- Joins a drone's motor to the end of its arm and houses the motor's controller. Datum: rotor axis crossing the arm's axis; x outward, z toward the propeller.
- Arm: carbon tube 30 × 27, ending at x = -42. It must neither turn nor pull out. Leads with an XT60 plug, about 16 × 8, come through it and enter the pod by a rubber bush 22 × 19.
- Motor base: 46 across, seated at z = 15, four M4 threads on a 36 circle, at 45° to x. A retainer and screw head turn at its centre, down to z = 10.8.
- The rotor's rim, 71 across, turns down to z = 18.
- Three motor leads with 5 mm plugs come down on a 55 circle at -30°, 0° and 30°.
- Controller: potted, 42 × 36, 16.5 high with its plugs, on a removable lid at z = -12.
- Lamp: 10 × 22 × 14, its face at x = 46.
- Load: 90 N thrust, 3 N m torque. Used in rain; half of the pods hang upside down, with the propeller below. Make 400 a year.

Everything here hangs on two crossing axes, so I mill the pod from one block of 6061. Motor seat and tube bore then keep their square angle without a joint.

The body is 72 mm round with 2.5 mm walls. Its 5 mm roof ends at z = 17, 1 mm under the turning rim. A recess 2 mm deep centres the motor base, and a 24 mm hole clears the retainer. The three lead holes are 7 mm, to hold rubber bushes that let the plugs through.

A 34 mm sleeve takes in 48 mm of tube. Thrust bends it with only 90 N × 64 mm = 5.8 N m where the clamped length begins, so its wall can be 2 mm, thin enough to close. A 1 mm saw slit and two M3 screws clamp the 26 mm at its open end, and a rivet hole adds a positive lock. The body is open below for the controller, with four M3 bosses for the lid and an opening in the nose for the lamp. On a pod that hangs, the lid's joint lies on top in the rain: water that seeped through a dry one would stand up to 3 mm deep in the 24 mm hole, at the motor's bearing. So I bed those lids on a 2 mm bead of neutral-cure silicone sealant, which follows the rim, passes inside the four screws and crosses the glued-in lamp. The screws draw the lid down to the metal while the bead is wet. A thin blade frees the lid for repairs, and it goes back on a new bead.

The model, in CadQuery:

```python
"""Motor pod."""

from math import cos, hypot, radians, sin
import cadquery as cq

PITCH = {3: 0.5, 4: 0.7, 5: 0.8}
CLEAR = {3: 3.4, 4: 4.5}
SEAT_PLAY = 0.1  # a ground tube in its open clamp
RIVET_HOLE = 4.1
RIVET_SEAT = 9
RIB_T = 10
SLIT = 1
ARM_TUBE = (30, 1.5)  # diameter, wall
POD_D, POD_LOW, POD_TOP, POD_ROOF, POD_WALL = 72, -12, 17, 12, 2.5
POD_SLEEVE_D, POD_SLEEVE_END, POD_NECK = 34, -90, -42
POD_NOSE = 46
POD_NOSE_W = 32
LAMP_W = 22
LAMP_H = 14
POD_PINCH, POD_RIVET_X = [(-84, 23), (-73, 23)], -80
COVER_PCD = 64
SPINE_W, SPINE_RIB_H = 14, 2  # two ribs run along the sleeve, one on each side of the rivet's seat
PHASE_BUSH, LEAD_BUSH = (7, 1, 5), (22, 1.5, 8)  # rubber bushes that pass a bullet plug and an XT60: diameter, wall, length
PHASE_PCD, PHASE_STEP = 55, 30  # each phase lead rises through a bush of its own under its coil, clear of the turning bell and magnets
BASE_D = 46
BASE_Z = 15
BASE_PCD = 36


def ring(diameter, count, start=45):
    return [(diameter / 2 * cos(a), diameter / 2 * sin(a)) for a in (radians(start + k * 360 / count) for k in range(count))]


def bore(places, diameter, z0, z1):
    """Upright holes from z0 to z1."""
    return cq.Workplane("XY", origin=(0, 0, z0)).pushPoints(places).circle(diameter / 2).extrude(z1 - z0)


def sleeve_bore(diameter, depth):
    """A hole along the sleeve from its open end."""
    return cq.Workplane("YZ", origin=(POD_SLEEVE_END, 0, 0)).circle(diameter / 2).extrude(depth)


def slab(x0, x1, y0, y1, z0, z1):
    return cq.Workplane("XY", origin=(x0, y0, z0)).box(x1 - x0, y1 - y0, z1 - z0, centered=False)


def slit_saw(centre, radius=20):
    """A slit that ends in the saw's round; the saw leaves from centre along -x."""
    return (
        cq.Workplane("XY", origin=(centre[0] - 20, centre[1], -SLIT / 2))
        .slot2D(40 + 2 * radius, 2 * radius)
        .extrude(SLIT)
    )


POD_SAW = (POD_SLEEVE_END + 17, 33)
PHASE_HOLES = ring(PHASE_PCD, 360 // PHASE_STEP, -PHASE_STEP)[:3]


def make_body():
    """The round pod with its nose and neck."""
    half = POD_SLEEVE_D / 2
    nose = slab(0, POD_NOSE, -POD_NOSE_W / 2, POD_NOSE_W / 2, POD_LOW, POD_TOP).edges("|Z and >X").fillet(3)
    return (
        cq.Workplane("XY", origin=(0, 0, POD_LOW))
        .circle(POD_D / 2)
        .extrude(POD_TOP - POD_LOW)
        .union(nose)
        .union(slab(POD_NECK, 0, -half, half, POD_LOW, POD_TOP))
        .edges("|Z")
        .filter(lambda e: abs(hypot(e.Center().x, e.Center().y) - POD_D / 2) < 1e-4 and abs(e.Center().y) > 1)
        .fillet(5.2)
    )


def make_sleeve(ear_y):
    """The sleeve with its ear and spine, blended by the cutter's radius."""
    half = POD_SLEEVE_D / 2
    return (
        sleeve_bore(POD_SLEEVE_D, POD_NECK - POD_SLEEVE_END)
        .union(slab(POD_SLEEVE_END, POD_NECK, 0, ear_y, -RIB_T / 2, RIB_T / 2))
        .union(slab(POD_SLEEVE_END, POD_NECK, -SPINE_W / 2, SPINE_W / 2, -half - SPINE_RIB_H, 0))
        .edges("|X")
        .filter(lambda e: abs(hypot(e.Center().y, e.Center().z) - half) < 1e-4)
        .fillet(5.2)
    )


def make_room():
    """The room inside the pod, clear of the cover's four screw bosses."""
    radius = POD_D / 2 - POD_WALL
    bosses = (
        cq.Workplane("XY", origin=(0, 0, POD_LOW))
        .polarArray(COVER_PCD / 2, 45, 360, 4)
        .circle(3.5)
        .extrude(POD_ROOF - POD_LOW)
    )
    return (
        cq.Workplane("XY", origin=(0, 0, POD_LOW))
        .circle(radius)
        .extrude(POD_ROOF - POD_LOW)
        .cut(bosses)
        .edges("|Z")
        .filter(lambda e: abs(hypot(e.Center().x, e.Center().y) - radius) < 1e-4 and abs(e.Center().y) > 1)
        .fillet(3.2)
    )


def make_motor_pod():
    ear_x, ear_y, half = POD_PINCH[1][0] + 5, POD_PINCH[1][1] + 4, POD_SLEEVE_D / 2
    ear_relief = (
        cq.Workplane("XY", origin=(0, 0, -12))
        .polyline([(ear_x, 40), (ear_x, ear_y), (ear_x + 12, half), (POD_NECK + 1, half), (POD_NECK + 1, 40)])
        .close()
        .extrude(24)
        .edges("|Z")
        .edges(cq.selectors.NearestToPointSelector((ear_x + 12, half, 0)))
        .fillet(5.2)
    )
    pod = (
        make_body()
        .union(slab(POD_NECK, -POD_D / 2 - 1, -half, half, -half, POD_LOW))
        .union(make_sleeve(ear_y))
        .cut(slab(POD_SLEEVE_END, POD_NECK, -RIVET_SEAT / 2, RIVET_SEAT / 2, -half - SPINE_RIB_H, -half))
        .cut(bore([(POD_RIVET_X, 0)], RIVET_HOLE, -half, 0))
        .cut(ear_relief)
        .cut(make_room())  # the controller's room; on a hanging pod its lid is bedded in sealant
        .cut(slab(25, POD_NOSE, -LAMP_W / 2, LAMP_W / 2, POD_LOW, POD_LOW + LAMP_H))
        .cut(sleeve_bore(ARM_TUBE[0] + SEAT_PLAY, POD_NECK - POD_SLEEVE_END))
        .cut(sleeve_bore(LEAD_BUSH[0], 62))
        .cut(bore([(0, 0)], BASE_D + 0.05, BASE_Z, POD_TOP))
        .cut(bore([(0, 0)], 24, POD_ROOF, POD_TOP))
        .cut(bore(PHASE_HOLES, PHASE_BUSH[0], POD_ROOF, POD_TOP))
        .cut(bore(ring(BASE_PCD, 4), CLEAR[4], POD_ROOF, BASE_Z))
    )

    # Blind threads, drilled three pitches deeper.
    cover_screws = ring(COVER_PCD, 4)
    pod = pod.cut(bore(cover_screws, 3, POD_LOW, POD_LOW + 7))
    pod = pod.cut(bore(cover_screws, 3 - PITCH[3], POD_LOW, POD_LOW + 7 + 3 * PITCH[3]))

    # Screws across a slit ear: clear in the near half, tapped in the far one.
    pod = pod.cut(bore(POD_PINCH, 3, -RIB_T / 2, RIB_T / 2 + 1))
    pod = pod.cut(bore(POD_PINCH, CLEAR[3], -RIB_T / 2, 0))
    return pod.cut(slit_saw(POD_SAW))


result = make_motor_pod()
```
